Two of these lock the swivel of a bench vise by pulling up a threaded ring below its foot. They are worked by hand from above. Distances are from the seat on the foot.

- Foot: 11 mm hole, 12 mm of iron under the seat, in a 19 mm spot face.
- Ring: tapped M10 from 13 to 37 mm below the seat. The bench is at 39 mm, and the screw must not touch it.
- The vise's side wall is 17.5 mm from the screw's axis.
- A 6 mm bar slides across the head and turns it. The bar's ends are flattened to 8 mm wide and should stop at the head. The bar must pass above the foot, whose surface rises to 4 mm above the seat.
- Tightened to 6 N m, giving 3.5 kN. Greased; filings and damp.
- 8,000 a year.

A tall head keeps the bar clear of the foot. It is 17.5 mm across and 25 high, with the cross hole 12.5 mm above the seat, and leaves 8.75 mm to the side wall. On the iron it presses with 3,500 / 145 mm² = 24 MPa.

The cross hole is 6.5 mm, so the bar slides freely. Both mouths are countersunk to 9 mm, which takes off the edge that would cut into the bar and gives its flattened ends a seat.

Below the head the screw is 34 mm long, with M10 thread on the last 26. That puts 21 mm of it in the ring and leaves the tip 5 mm above the bench.

The pull of 3.5 kN makes only about 60 MPa in an M10, so a free-cutting steel, 11SMnPb30, is strong enough. The screw is turned and threaded from bar, cross-drilled in a jig, tumbled and zinc plated.

The part in OpenSCAD (millimetres):

```openscad
// Lock screw.

$fn = 96;

LOCK_HEAD_D = 17.5;
LOCK_HEAD_H = 25;
LOCK_CHAMFER = 1.5;
LOCK_D = 10;
LOCK_L = 34;
BAR_Z = 12.5;
BAR_HOLE = 6.5;
BAR_SINK = 9;
CHAMFER = 1;

eps = 0.01;

module screw_body() {
    rotate_extrude()
        polygon([
            [0, -LOCK_L],
            [LOCK_D / 2 - CHAMFER, -LOCK_L],
            [LOCK_D / 2, -LOCK_L + CHAMFER],
            [LOCK_D / 2, 0],
            [LOCK_HEAD_D / 2, 0],
            [LOCK_HEAD_D / 2, LOCK_HEAD_H - LOCK_CHAMFER],
            [LOCK_HEAD_D / 2 - LOCK_CHAMFER, LOCK_HEAD_H],
            [0, LOCK_HEAD_H]
        ]);
}

// Cross hole for the bar, with a 90 degree countersink at each end
module bar_hole() {
    rotate([0, 90, 0])
        cylinder(d = BAR_HOLE, h = LOCK_HEAD_D + 2 * eps, center = true);
    for (way = [-1, 1])
        translate([way * LOCK_HEAD_D / 2, 0, 0])
            rotate([0, -way * 90, 0])
                translate([0, 0, -eps])
                    cylinder(r1 = BAR_SINK / 2 + eps, r2 = 0, h = BAR_SINK / 2 + eps);
}

difference() {
    screw_body();
    translate([0, 0, BAR_Z])
        bar_hole();
}
```
